Roof of the tail half of a folding toy car. Datum: rear axle centre, y to the tail, z up. The floor shell meets it at z 0, with screw points at (±25.3, −67) and (±26, 12).

Lying half in each shell:
- 6 mm axle bushes, y 0, x ±32 to ±36
- 2 mm gear pin, y −13.5, x 11.8 to 23.8
- motor, 20 mm across, 15 over flats, y −24.5, x −13 to 12
- lever tail 7.2 mm high, x 12.6 to 15.6, ending at y −68
- twelve leads up to 1 mm thick, x −21.5 to −6, y −73

Plugs reach z 2.9 between y −64 and −34. On top, at z 14, sit a cowl (0, −10; 0, 8) and a wing (±24.2, −3; ±25, 6.3). Wheel covers fix at x ±36, y −33.2, z 5.5.

A leaning child bends the half by 3.4 N m at y −68, where the floor lies at z −9.2. 60,000 a year.

The shell has to clamp a whole drive train and still look like bodywork, so I mould it in ABS, 1.6 mm thick, opening along z. Ribs from the roof end at the parting and carry half-round seats for bushes, motor and gear pin; the floor shell supplies the other halves, and no separate brackets are needed.

The front part is only 5.2 mm high. That leaves 3.6 mm inside, 0.7 mm over the plugs. With the floor it forms a closed box: 3.4 N m over 12.8 mm between the skins is 266 N, or 2.8 MPa across 59 mm of roof. The shells only butt at the parting, so the floor's two front spigots must pass that force into the roof's cups: 133 N each, or 28 MPa on 4.7 by 1 mm. ABS yields near 40 MPa, so it holds, but the weak spot is there and not in the skin.

The tail bosses stand 1 mm past the parting as tapered spigots, and the front ones have matching cups, so the shells locate before any screw is driven. A shallow step keeps the leads in a row.

The wheel covers' screws enter from the side, into solid blocks. Their pilots are the only features that need slide pins. A hollow spine with louvres and two rails dress the roof.

CAD program (CadQuery, mm):

```python
"""Rear upper."""

import math
import cadquery as cq

WALL = 1.6
DRAFT = 1.0
CREASE = 0.2  # facets that differ by less are one
SHUT_OFF = 4  # lean of the edges along which cavity and core meet
PLAY = 0.2
PILOT = 1.8
CLEAR = 2.6
BOSS = 4.8
NEST = 1
CUP_BOSS = 7.2
GEAR_PIN = 2.0
HALF = 82  # from each axle to the fold hinge
MODULE = 0.5
PINION, WHEEL, LAST_PINION, LAST_WHEEL = 8, 36, 10, 44
STAGE = MODULE * (PINION + WHEEL) / 2  # the play in the bores adds about 0.1
LAST_STAGE = MODULE * (LAST_PINION + LAST_WHEEL) / 2
LONG_GEAR = 7.5
MOTOR_D = 20
MOTOR_FLATS = 15
MOTOR_LENGTH = 25
MOTOR_NOSE = 6
MOTOR_CAP = 10
COVER_LUG = (-33.2, 5.5)  # screw of the rear cover, (y, z) in the rear half
LEVER_LEVEL = 12.6
LEVER_TAIL = 14
TAIL_WIDTH = 7.2
LEG_HALF = 29.5
LEG_FRONT = -73
LEG_TOP = 5.2
TAIL_HALF, TAIL_TOP = 36, 14
LEG_PLAN, TAIL_PLAN = [(LEG_HALF, LEG_FRONT, 0), (LEG_HALF, -20, 0)], [(TAIL_HALF, -37, 0), (TAIL_HALF, 17, 0), (31, 22, 0)]
LEG_UPPER = [(29.2, -72.7, LEG_TOP), (29.2, -21, LEG_TOP)]
TAIL_UPPER = [(35.7, -36.6, 10), (35.6, -31, TAIL_TOP), (35.6, 15, TAIL_TOP), (30, 21, 11)]
LEG_RAIL = [(28.2, -62.4, 4.4), (23, -62.4, 5.4), (27.2, -50, 9.8), (23.4, -50, 10.4), (28.2, -31, 9), (26.4, -31, 13.4), (20.6, -31, 13.6), (17.6, -31, 9)]
LEG_SPINE, LEG_LOUVRES = [(6, -66, 5.4), (7, -54, 7.8), (9.5, -31, 12.6), (13, -31, 9.6)], (-58, -53.5, -49, -44.5, -40)
LEG_SCREW, TAIL_SCREW, COWL_SCREWS = (25.3, -67), (26, 12), [(0, -10), (0, 8)]
TOE_SCREW = (24.2, -3)
HEEL_SCREW = (25, 6.3)
DRIVE_MOTOR_FACE = 12
DRIVE_WHEEL_AT = 14.3
BUSH_D = 6
HARNESS_WINDOW = (-21.5, -6)
HARNESS_GRIP = 1.05


def sin(degrees):
    return math.sin(math.radians(degrees))


def cos(degrees):
    return math.cos(math.radians(degrees))


def tan(degrees):
    return math.tan(math.radians(degrees))


def polar(radius, angle):
    return (radius * cos(angle), radius * sin(angle))


def whole(half):
    """The corners on the +X side, followed by their mirror images."""
    return half + [(-x, y, z) for x, y, z in reversed(half)]


def pad(x0, x1, y0, y1, z0, z1, draft=DRAFT):
    """The rectangle at z0, drawn to z1; it narrows on the way by the draft."""
    width, depth = x1 - x0, y1 - y0
    inset = abs(z1 - z0) * tan(draft)
    return (
        cq.Workplane("XY", origin=((x0 + x1) / 2, (y0 + y1) / 2, z0))
        .rect(width, depth)
        .workplane(offset=z1 - z0)
        .rect(width - 2 * inset, depth - 2 * inset)
        .loft(ruled=True)
    )


def block(x0, x1, y0, y1, z0, z1):
    return cq.Workplane("XY", origin=(x0, y0, z0)).box(x1 - x0, y1 - y0, z1 - z0, centered=False)


def rod(start, end, d, draft=0.0):
    """A cylinder of diameter d at start; with draft it narrows toward its end."""
    start = cq.Vector(*start)
    way = cq.Vector(*end) - start
    if draft:
        solid = cq.Solid.makeCone(d / 2, d / 2 - way.Length * tan(draft), way.Length, start, way)
    else:
        solid = cq.Solid.makeCylinder(d / 2, way.Length, start, way)
    return cq.Workplane(obj=solid)


def post(at, d, z0, z1, draft=0.6):
    return rod((*at, z0), (*at, z1), d, draft)


def bore(at, d, z0, z1):
    return post(at, d, z0, z1, 0)


def boss(at, tip, root, d=BOSS):
    """A boss of diameter d at its tip, which thickens toward its root."""
    return post(at, d, tip, root, -0.6)


def rib(x0, x1, y0, y1, tip, root):
    return pad(x0, x1, y0, y1, tip, root, -0.6)


def pilot(at, mouth, end):
    return post(at, PILOT + 0.05, mouth, end, 0.55)


def clearance(at, narrow, wide, d=CLEAR):
    return post(at, d, narrow, wide, -0.6)


def spigot(at, z=0.0, way=-1):
    """The tapered end of a boss, which stands past the parting at z."""
    return post(at, BOSS, z, z + way * NEST, 8)


def cup(at, z=0.0, way=1):
    return post(at, BOSS + 0.1, z, z + way * NEST, 8)


def cross(at, d, x0, x1):
    """A cylinder along X through (y, z)."""
    return rod((x0, *at), (x1, *at), d)


def dot(a, b):
    return a[0] * b[0] + a[1] * b[1] + a[2] * b[2]


def facets(points, draft):
    """The planes (normal, distance) that lie on the points from above, and those that fall away from their rim with draft."""
    ways, found = [], []
    triples = [(a, b, c) for i, a in enumerate(points) for j, b in enumerate(points[i + 1:], i + 1) for c in points[j + 1:]]
    for a, b, c in triples:
        u, v = [q - p for p, q in zip(a, b)], [q - p for p, q in zip(a, c)]
        way = [u[k - 2] * v[k - 1] - u[k - 1] * v[k - 2] for k in range(3)]
        size = math.copysign(math.hypot(*way), way[2])
        if abs(size) > 1e-6 and way[2] / size > sin(draft + 0.5):
            ways.append(([w / size for w in way], 3))
    for a, b in [(a, b) for a in points for b in points]:
        run = math.dist(a[:2], b[:2])
        if run > 1e-6 and abs(lean := tan(draft) * (a[2] - b[2]) / run) < 0.5:
            bearing = math.atan2(b[1] - a[1], b[0] - a[0]) + math.acos(lean)
            ways.append(([cos(draft) * math.cos(bearing), cos(draft) * math.sin(bearing), sin(draft)], 2))
    for way, least in sorted(ways, key=lambda w: (w[1], -w[0][2])):
        height = max(dot(way, p) for p in points)
        on = [p for p in points if height - dot(way, p) < 1e-7]
        if len(on) >= least and not any(dot(way, w) > 0.99 and all(h - dot(w, p) < (CREASE if least > 2 and way[0] * w[0] >= 0 else 1e-5) for p in on) for w, h in found):
            found.append((way, height))
    return found


def faceted(planes):
    """The solid that lies behind all the planes."""
    faces = []
    for way, height in planes:
        normal = cq.Vector(*way)
        at = cq.Plane(origin=normal * height, normal=normal)
        corners = [at.toWorldCoords(polar(900, 120 * k)).toTuple() for k in range(3)]
        for other, limit in planes:
            past, inside = [dot(other, c) - limit for c in corners], []
            for k, (corner, gap) in enumerate(zip(corners, past)):
                if min(gap, past[k - 1]) < -1e-7 and max(gap, past[k - 1]) > 1e-7:
                    inside.append([p + (q - p) * gap / (gap - past[k - 1]) for p, q in zip(corner, corners[k - 1])])
                if gap <= 1e-7:
                    inside.append(corner)
            corners = inside
        if len(corners) > 2:
            faces.append(cq.Face.makeFromWires(cq.Wire.makePolygon([cq.Vector(*c) for c in corners], close=True)))
    return cq.Solid.makeSolid(cq.Shell.makeShell(faces))


def crown(points, floor, inset=0.0, r=0.0, draft=DRAFT):
    """A faceted hump over the points, standing on z = floor with drafted sides and edges of radius r. With inset: the room under a wall that thick."""
    r = max(r - inset, 0)
    hump = cq.Workplane(obj=faceted([*((way, height - inset - r) for way, height in facets(points, draft)), ((0, 0, -1), 2 * r - floor)]))
    if not r:
        return hump
    skin = max(hump.shell(r).shells().vals(), key=lambda s: s.Area())
    return cq.Workplane(obj=cq.Solid.makeSolid(skin)).intersect(block(-90, 90, -90, 90, floor, 90))


def pair(shape):
    return shape.mirror("YZ", union=True)


def less(shape, *tools):
    for tool in tools:
        shape = shape.cut(tool)
    return shape


def rear_shell(leg, tail, leg_boss, tail_boss):
    """One shell of the rear half, with its motor seats and bearings; it stands on z = 0."""
    face, motor, lay = DRIVE_MOTOR_FACE, -LAST_STAGE - STAGE, -LAST_STAGE
    back, gear_end = face - MOTOR_LENGTH - PLAY, DRIVE_WHEEL_AT + LONG_GEAR
    outside = crown(whole(LEG_PLAN + leg), 0, 0, 2.5).union(crown(whole(TAIL_PLAN + tail), 0, 0, 4))
    room = crown(whole(LEG_PLAN + leg), -1, WALL, 2.5).union(crown(whole(TAIL_PLAN + tail), -1, WALL, 4))
    seats = [
        rib(face + PLAY, face + 1.6, motor - 6, motor + 6, 0, 25),
        rib(back - 1.4, back, motor - 3.5, motor + 3.5, 0, 25),
        rib(-1, 0.3, motor - 9.3, motor + 9.5, 0, 25),
        rib(face - 1.2, DRIVE_WHEEL_AT - 0.4, lay - 2.3, lay + 2.3, 0, 25),
        rib(gear_end + 0.4, gear_end + 3.4, lay - 2.3, lay + 2.3, 0, 25),
        rib(LEVER_LEVEL - 1.7, LEVER_LEVEL + 4.7, LEG_FRONT, -HALF + LEVER_TAIL + 0.2, 0, 25),
        pair(rib(TAIL_HALF - 4, TAIL_HALF, -4.5, 4.5, 0, 25)),
        pair(leg_boss),
        pair(boss(TAIL_SCREW, 0, 25, tail_boss)),
    ]
    bores = [
        cross((motor, 0), MOTOR_NOSE + 0.05, face - 1, face + 3),
        cross((motor, 0), MOTOR_CAP + 0.05, back - 3, back + 1),
        cross((motor, 0), MOTOR_D + 0.1, -3, 3).intersect(pad(-4, 4, motor - MOTOR_FLATS / 2 - 0.15, motor + MOTOR_FLATS / 2 + 0.15, -1, 11, 0.6)),
        cross((lay, 0), GEAR_PIN, DRIVE_WHEEL_AT - 2.55, DRIVE_WHEEL_AT + 9.55),
        cross((0, 0), BUSH_D + PLAY, -40, 40),
        pad(LEVER_LEVEL - 0.1, LEVER_LEVEL + 3.1, -90, -HALF + LEVER_TAIL + 1, TAIL_WIDTH / 2 + 0.02, -1, -SHUT_OFF),
        block(*HARNESS_WINDOW, -80, LEG_FRONT + 2.5, -1, HARNESS_GRIP / 2),
    ]
    return outside, less(room, *seats), bores


def humps(points, inset):
    return crown(points, 2 - inset, inset, 1)


outside, room, bores = rear_shell(LEG_UPPER, TAIL_UPPER, boss(LEG_SCREW, 0, 25, CUP_BOSS), BOSS)
y, z = COVER_LUG
spine = humps(whole(LEG_SPINE), 0)

shell = outside.union(spine).union(pair(humps(LEG_RAIL, 0)))
for at in LEG_LOUVRES:
    shell = shell.union(spine.translate((0, 0, 0.7)).intersect(pad(-5.4, 5.4, at - 1.1, at + 1.1, 4.5, 15)))

hollows = (
    humps(whole(LEG_SPINE), WALL)
    .union(pair(humps(LEG_RAIL, WALL)))
    .intersect(pad(-40, 40, -70, -34.6, 0, 15))
)
room = less(
    room.union(hollows),
    pair(boss(TOE_SCREW, 6, 25)),
    pair(rib(TAIL_HALF - 7.6, TAIL_HALF, y - 4, y + 2.3, z - 2.4, 25)),
)
shell = shell.cut(room).union(pair(spigot(TAIL_SCREW)))

shell = less(
    shell,
    pair(clearance(LEG_SCREW, 0, 10)),
    pair(cup(LEG_SCREW)),
    pair(pilot(TAIL_SCREW, -NEST, 10)),
    pair(bore(HEEL_SCREW, CLEAR, 10, 20)),
    *bores,
    pair(pilot(TOE_SCREW, TAIL_TOP, 5)),
    pair(rod((TAIL_HALF + 1, y, z), (TAIL_HALF - 6.5, y, z), PILOT + 0.06, 0.55)),
    *(bore(at, CLEAR, 10, 20) for at in COWL_SCREWS),
)

result = shell
```
